Design the shaft of a drone's outrunner motor. All heights are from the motor's mounting face.

It runs in two ball bearings of 4 mm bore, at 2.5 to 6.5 mm and 9.5 to 13.5 mm. The aluminium bell has a 5.00 mm bore from 15 to 18.3 mm and is fixed on the shaft for good. The propeller stands on the bell at 18.3 mm; its hub is 7 mm high, and the lowest 2.8 mm of its 5.04 mm bore must be centred. Above it comes an M5 x 0.8 lock nut whose nylon ring ends 7.3 mm over the hub.

Thrust pulls the shaft up with 14.5 N at 30,000 rpm. An O-ring, 0.8 mm when squeezed, and a washer under the lower bearing retain it. Mechanics must be able to lift the rotor out after undoing one screw, with no force on the bearings. Gate hits load it sideways. Every gram counts. 1,600 a year.

Sideways knocks and two sliding fits call for hard steel, so this is stainless 420, turned, hardened and ground.

The journal is 3.99 mm, 0.01 under the bearings' bore. It slides in both, and the rotor lifts out freely. It ends at 1.7 mm, so a screw in its M2.5 thread draws the washer up and squeezes the O-ring to 0.8 mm. The thread is 6.5 mm deep. It leaves 0.75 mm of wall, and 14.5 N over 7.6 mm² is only 2 MPa.

A collar, 5.6 mm across, fills the space from the upper bearing to the bell and sets the bell's height. Above it the shaft is 5.03 mm, a 0.03 mm press fit in the bell. Then it is 5 mm and plain up to 23.5 mm, past the hub's centring land. The M5 thread runs from there to 32.8 mm, 0.2 mm beyond the nylon ring.

The rest is bored out at 2.05 mm, the tapping size for M2.5, which saves 0.6 g.

CAD program (build123d, mm):

```python
"""Shaft."""

import math
from build123d import *

BEARING_BORE = 4
BEARING_W = 4
BEARING_Z = (2.5, 9.5)
TUBE_TOP = BEARING_Z[1] + BEARING_W
BELL_ROOF_Z = 15
SEAT_Z = 18.3
SHAFT_D, SHAFT_TOP, SHAFT_BORE, COLLAR_D = 5, 32.8, 2.05, 5.6  # M5 x 0.8 propeller thread, long enough to pass the nut's nylon ring
SHAFT_PRESS = 0.03
JOURNAL_PLAY = 0.01
SHAFT_TAP = 6.5  # M2.5 for the retaining screw
ORING_ROOM = 0.8
SHAFT_END = BEARING_Z[0] - ORING_ROOM


def outline(corners):
    """A face through corners (x, y, radius), each rounded by its radius."""
    with BuildSketch(mode=Mode.PRIVATE) as sketch:
        with BuildLine():
            points = [Vector(x, y) for x, y, _ in corners]
            if sum(a.cross(b).Z for a, b in zip(points, points[1:] + points[:1])) < 0:
                points, corners = points[::-1], corners[::-1]
            ends = []
            for k, (p, (_, _, r)) in enumerate(zip(points, corners)):
                back, on = (points[k - 1] - p).normalized(), (points[(k + 1) % len(points)] - p).normalized()
                reach = r / math.tan(math.radians(back.get_angle(on) / 2))
                ends.append((p + back * reach, p + on * reach))
                if r:
                    TangentArc(*ends[-1], tangent=-back)
            for (_, a), (b, _) in zip(ends, ends[1:] + ends[:1]):
                Line(a, b)
        make_face()
    return sketch.sketch


def turned(points):
    """The half section (radius, z) of a round piece, ready to revolve."""
    return Plane.XZ * outline([(*p, 0)[:3] for p in points])


journal, fit, stud, lead = (BEARING_BORE - JOURNAL_PLAY) / 2, (SHAFT_D + SHAFT_PRESS) / 2, SHAFT_D / 2, 0.3
section = [(1.25, SHAFT_END), (journal - 0.2, SHAFT_END), (journal, SHAFT_END + 0.2), (journal, TUBE_TOP),
           (COLLAR_D / 2, TUBE_TOP), (COLLAR_D / 2, BELL_ROOF_Z), (fit, BELL_ROOF_Z),
           (fit, SEAT_Z - lead), (stud, SEAT_Z), (stud, SHAFT_TOP - 0.5), (stud - 0.5, SHAFT_TOP), (SHAFT_BORE / 2, SHAFT_TOP), (SHAFT_BORE / 2, SHAFT_END + SHAFT_TAP), (1.25, SHAFT_END + SHAFT_TAP)]
with BuildPart() as shaft:
    revolve(turned(section), Axis.Z)

result = shaft.part
```
